The window of an outdoor lamp is a glass pane, 174 x 139 x 3 mm with 9 mm corners. It must be watertight to IP65 from -25 to 60 °C for years, and must never touch metal.

Measure from the edge and faces of the glass. Behind it is a flat cast land, and in front the flat inside of a metal frame. Each is 2.0 mm from the glass once the frame is screwed down, which is a fixed stop. The land runs at least 3.5 mm inwards from the glass edge, the frame 5 mm. Beside the edge there is 1.1 mm of room all round. The frame is held by ten M3 screws, so keep the closing force low.

Assembly should be possible without glue, and the window must come out again for a battery change. The yearly need is 60,000.

Silicone of 40 Shore A stays soft over the whole temperature range and closes with little force. It is compression-moulded in one ring, a channel that stretches round the glass and keeps it off the metal without glue.

The channel is 0.8 mm thick at the edge, which leaves 0.3 mm of play. Its legs reach 3.5 mm over the glass, no further than the land does.

Each face has one bead, 1.5 wide and 2.6 high from the glass. The 2.0 mm gap squeezes it by 0.6, or 23%. The legs are only 1.4 thick, so they stay clear of the metal and the bead has room to bulge. It starts 1.1 mm in from the glass edge, well on the land. Its crest is rounded.

Both faces are the same, so the ring can't be fitted the wrong way round.

The model, in FreeCAD:

```python
"""Window seal. A channel round the edge of the glass, the same on both sides. Its two beads are drawn free; land and frame squeeze them.

z = 0 is the rim of the lamp's housing, and z runs into the lamp: the glass lies from z = -2, its outer face, to z = 1."""

import FreeCAD as App
import Part
from FreeCAD import Vector

FLANGE_H = 5
WALL = 2
LAND_Z = FLANGE_H - WALL
GLASS_L, GLASS_W, GLASS_T, GLASS_CORNER = 174, 139, 3, 9
SEAL_H, SEAL_SQUEEZE, SEAL_LEG = 2.6, 0.6, 1.4  # on each face of the glass; silicone of 40 Shore A
SEAL_T, SEAL_LAP, SEAL_EDGE, BEAD_W, BEAD_IN = 0.8, 3.5, 0.6, 1.5, 1.1
GLASS_Z = LAND_Z - SEAL_H + SEAL_SQUEEZE - GLASS_T  # outer face


def is_upright(edge):
    return abs(edge.Vertexes[0].Z - edge.Vertexes[-1].Z) > 1e-6


def pane(height, grow=0.0):
    """The outline of the glass, grown all round."""
    length, width = GLASS_L + 2 * grow, GLASS_W + 2 * grow
    corner = Vector(-length / 2, -width / 2, GLASS_Z + GLASS_T / 2 - height / 2)
    box = Part.makeBox(length, width, height, corner)
    return box.makeFillet(GLASS_CORNER + grow, [e for e in box.Edges if is_upright(e)])


channel_h = GLASS_T + 2 * SEAL_LEG
channel = pane(channel_h, SEAL_T)
channel = channel.makeFillet(SEAL_EDGE, [e for e in channel.Edges if not is_upright(e)])
channel = channel.cut(pane(channel_h, -SEAL_LAP))

bead_h = GLASS_T + 2 * SEAL_H
beads = pane(bead_h, -BEAD_IN).cut(pane(bead_h, -BEAD_IN - BEAD_W))
beads = beads.makeFillet(0.4 * BEAD_W, [e for e in beads.Edges if not is_upright(e)])

seal = channel.fuse(beads).cut(pane(GLASS_T)).removeSplitter()

result = seal
Part.show(result)
```
